- Needed: 4,000 a year, for a quadcopter whose arms fold for carrying. One piece keeps one folded arm from swinging out.
- Datum: the folded arm's axis, midway between two plates 21 mm apart. The arm is a 16 mm tube that swings in sideways.
- A single 5 mm pillar stands between the plates, 12.6 mm beyond the axis. It is 25 mm along the tube from the arm's pivot.
- Each plate has a 3.2 mm hole 18.4 mm from the axis, on the line through the pillar. The plates are 2 mm thick below and 1.5 mm above; nothing may stand out of them.
- The arm's weight gives 0.3 N m when the aircraft is carried on its side. Hold at least 1 N m, to allow for shaking.
- It must release by hand.

One pillar can locate this piece but can't stop it turning, so the plates' holes have to do that.

I mould it in glass-filled nylon with C-shaped jaws 14 mm long. Their mouth is about 14 mm, so a 16 mm tube snaps past it. They should hold about 1.3 N m, which at 25 mm from the pivot is 52 N; a test must confirm it. Flared lips lead the tube in.

Behind the jaws a sleeve slips over the pillar. It is 20.8 mm high, so it stays level between the plates, and its wall is about 1.3 mm. A 1.5 mm rib joins it to a 3 mm peg that reaches 1.3 mm into each plate. That is short of the thinner plate's 1.5 mm, so nothing shows outside. Closing the plates traps the piece, and no screw is needed.

The model, in FreeCAD:

```python
"""Fold stop. Holds the folded arm. It sits on one pillar, and a peg in each plate keeps it from turning."""

import math
import FreeCAD as App
import Part
from FreeCAD import Vector

DRAFT = 1  # degrees, on mouldings
PLATE_GAP = 21
PILLAR_D = 5
TUBE_D = 16
PILLAR_BORE = PILLAR_D + 0.2
CLIP_MOUTH = 14.3
CLIP_GRIP = 0.2
JAW_R, JAW_SHIFT, JAW_LIP, JAW_LIP_T = 9.5, 1, (-5, 9.1), 0.9  # the back of the jaws lies off centre, so they taper and strain evenly, by 1%
CLIP_POST = 12.6
SLEEVE_H, SLEEVE_D = PLATE_GAP / 2 - 0.1, PILLAR_BORE + 2.7  # half the height of the sleeve on the pillar, and its outside diameter
STOP_L, STOP_RIB, STOP_PEG, PEG_D, PEG_L = 14, 1.5, 5.8, 3, 1.3  # holds about 1.3 N m; the arm's weight gives 0.3
BORE_LEAD_IN = 0.3


def polar(r, angle):
    return r * math.cos(math.radians(angle)), r * math.sin(math.radians(angle))


def jaw_section(x, thinner=0):
    """Section of the C, with a lead-in at each jaw; the jaws are moulded closer than the tube."""
    seat, back, (y, z) = TUBE_D / 2 + thinner, JAW_R - thinner, JAW_LIP
    grip = 180 - math.degrees(math.asin(CLIP_MOUTH / TUBE_D))
    lip = [polar(seat - CLIP_GRIP, grip), (y + thinner, z - JAW_LIP_T + thinner / 2), (y + thinner, z - thinner), (JAW_SHIFT, back)]
    upper = [Vector(x, y, z) for y, z in lip]
    lower = [Vector(x, y, -z) for y, z in lip]
    edges = [Part.Arc(upper[0], Vector(x, seat, 0), lower[0]).toShape()]
    edges += [Part.LineSegment(a, b).toShape() for a, b in zip(lower, lower[1:])]
    edges.append(Part.Arc(lower[-1], Vector(x, back + JAW_SHIFT, 0), upper[-1]).toShape())
    upper.reverse()
    edges += [Part.LineSegment(a, b).toShape() for a, b in zip(upper, upper[1:])]
    return Part.Wire(edges)


def snap_jaws(length):
    """The tube lies along x and snaps in from -y."""
    thinner = length / 2 * math.tan(math.radians(DRAFT * 0.75))
    return Part.makeLoft([jaw_section(x, thinner * bool(x)) for x in (-length / 2, 0, length / 2)], True, True)


def pillar_room():
    """A sleeve's bore, with a lead-in at each end."""
    h = SLEEVE_H - BORE_LEAD_IN
    r = PILLAR_BORE / 2
    r_end = r + h * math.tan(math.radians(DRAFT * 0.6))
    cones = []
    for side in (1, -1):
        up = Vector(0, 0, side)
        cones.append(Part.makeCone(r, r_end, h, Vector(0, 0, 0), up))
        cones.append(Part.makeCone(r_end, r_end + BORE_LEAD_IN, BORE_LEAD_IN, Vector(0, 0, side * h), up))
    return cones[0].multiFuse(cones[1:])


sleeve = Part.makeCylinder(SLEEVE_D / 2, 2 * SLEEVE_H, Vector(0, CLIP_POST, -SLEEVE_H))
rib = Part.makeBox(STOP_RIB, STOP_PEG, 2 * SLEEVE_H, Vector(-STOP_RIB / 2, CLIP_POST, -SLEEVE_H))
peg_h = PLATE_GAP + 2 * PEG_L
peg = Part.makeCylinder(PEG_D / 2, peg_h, Vector(0, CLIP_POST + STOP_PEG, -peg_h / 2))

stop = snap_jaws(STOP_L).multiFuse([sleeve, rib, peg]).removeSplitter()
stop = stop.cut(pillar_room().translated(Vector(0, CLIP_POST, 0))).removeSplitter()

result = stop
Part.show(result)
```
